Ten cable receptacles of a robot arm snap into this plate, which hangs on two M4 spacers behind a connector panel and is drawn out with it through an opening 84 mm wide. Taking the panel's centre as origin, the spacers stand at (±36, 27); four housings of 10 × 10 mm sit at (−28, ±9) and (−12, ±9), four of 12 × 7 mm at (28, ±9) and (12, ±9), one of 14 × 6.5 mm at (20, 27) and one of 19 × 6 mm at (−20, 27). The housings grip a sheet 2 mm thick, and each has a catch on its upper side, 3 mm wide and 0.8 mm high, that must pass through. The plate takes only the push and pull of plugging, indoors. Yearly need: 1,200.

The housings fix the thickness at 2 mm. Ten rectangular openings with notches are quick work for a laser, and steel DC01 stays flat when a plug is pushed home; zinc plating is enough indoors.

Each opening is 0.2 mm larger than its housing. A notch 3.4 mm wide reaches 1.1 mm above the housing and lets the catch through. The narrowest web between openings, beside the 12 mm housings, is 3.8 mm; outside the spacer holes 1.75 mm remain.

The outline is 80 × 53 mm with 4 mm corners. That leaves 2 mm on each side when the plate is drawn out through the 84 mm opening. The two spacer holes are 4.5 mm wide and stand in the top corners, beside the two single housings, where no receptacle needs the room.

The model, in build123d:

```python
"""Plug plate."""

import math
from collections import namedtuple
from build123d import *

Pair = namedtuple("Pair", "size code at rating")  # a plug and its receptacle in the plug plate
PITCH = {3: 0.5, 4: 0.7, 5: 0.8, 6: 1, 8: 1.25, 32: 1.5}
CLEAR = {3: 3.4, 4: 4.5, 5: 5.5, 6: 6.6, 8: 9}
SHEET = 2
REAM_STOCK = 0.2
REAM_ROOM = 2
PLUG_PLATE_X = (-40, 40)
PLUG_PLATE_Y = (-18, 35)
PLUG_SPACERS = [(-36, 27), (36, 27)]
MOTOR_HOUSING, SIGNAL_HOUSING, BRAKE_HOUSING, USER_HOUSING = (10, 10), (12, 7), (14, 6.5), (19, 6)
PLUG_ROWS, PLUG_COLUMNS, PLUG_TOP = (-9, 9), (28, 12), (20, 27)  # motors on one side and encoders on the other; over them the user's lead and the 24 V lead of brakes and lamp
PLUG_GRID = [(x, y) for y in PLUG_ROWS for x in PLUG_COLUMNS]
PAIRS = {**{f"J{k + 1} motor": Pair(MOTOR_HOUSING, k, (-x, y), "4 poles, 250 V 9 A") for k, (x, y) in enumerate(PLUG_GRID)},
         **{f"J{k + 1} signal": Pair(SIGNAL_HOUSING, k, (x, y), "8 poles, 50 V 3 A") for k, (x, y) in enumerate(PLUG_GRID)},
         "Brake": Pair(BRAKE_HOUSING, 0, PLUG_TOP, "5 poles, 50 V 3 A"), "User": Pair(USER_HOUSING, 0, (-PLUG_TOP[0], PLUG_TOP[1]), "16 poles, 50 V 1 A")}
CATCH_WIDTH, CATCH_H = 3, 0.8  # the ramp on a receptacle that its plug's latch drops behind


def slope(degrees):
    return math.tan(math.radians(degrees))


def lathe(profile, at=(0, 0), mode=Mode.ADD):
    """Revolves an outline of (diameter, z) about an upright axis."""
    with BuildSketch(Plane.XZ.offset(-at[1]), mode=Mode.PRIVATE) as half:
        Polygon(*[(at[0] + d / 2, z) for d, z in profile], align=None)
    revolve(half.sketch, Axis((*at, 0), (0, 0, 1)), mode=mode)


def mouths(holes, lift=0.0):
    """Where the screws of a set of holes bear: on its counterbores, or lift above its mouths."""
    sunk = holes.head[1] if holes.head else 0
    return [Location(Plane(Vector(p) + Vector(holes.up) * (lift - sunk), z_dir=holes.up)) for p in holes.at]


def drill(*sets):
    """Cuts sets of holes; a blind thread or dowel hole ends in the drill that came before it, and that drill's point."""
    for holes in sets:
        core = holes.d - (PITCH[holes.d] if holes.thread else REAM_STOCK)
        tip = core / 2 * slope(20)
        profile = [(holes.head[0], 3), (holes.head[0], -holes.head[1]), (holes.d, -holes.head[1])] if holes.head else [(holes.d, 0)]
        if holes.through:
            profile += [(holes.d, -holes.depth), (0, -holes.depth)]
        else:
            full, drilled = (holes.thread, holes.depth) if holes.thread else (holes.depth, holes.depth + REAM_ROOM - tip)
            profile += [(holes.d, -full), (core, -full), (core, -drilled), (0, -drilled - tip)]
        with BuildPart(mode=Mode.PRIVATE) as tool:
            lathe([(0, profile[0][1]), *profile])
        with Locations(*mouths(holes._replace(head=None))):
            add(tool.part, mode=Mode.SUBTRACT)


def pierce(d, spots):
    with Locations(*spots):
        Circle(d / 2, mode=Mode.SUBTRACT)


def flat_piece(outline, thickness, *sets):
    with BuildPart() as piece:
        extrude(outline, thickness)
        drill(*sets)
    return piece.part


def plug_plate_outline():
    with BuildSketch(mode=Mode.PRIVATE) as outline:
        with Locations((sum(PLUG_PLATE_X) / 2, sum(PLUG_PLATE_Y) / 2)):
            RectangleRounded(PLUG_PLATE_X[1] - PLUG_PLATE_X[0], PLUG_PLATE_Y[1] - PLUG_PLATE_Y[0], 4)
        pierce(CLEAR[4], PLUG_SPACERS)
        for pair in PAIRS.values():  # each opening has a notch that passes the receptacle's catch
            with Locations(pair.at):
                Rectangle(*[side + 0.2 for side in pair.size], mode=Mode.SUBTRACT)
                Rectangle(CATCH_WIDTH + 0.4, pair.size[1] / 2 + CATCH_H + 0.3, align=(Align.CENTER, Align.MIN), mode=Mode.SUBTRACT)
    return outline.sketch


result = flat_piece(plug_plate_outline(), SHEET)
```
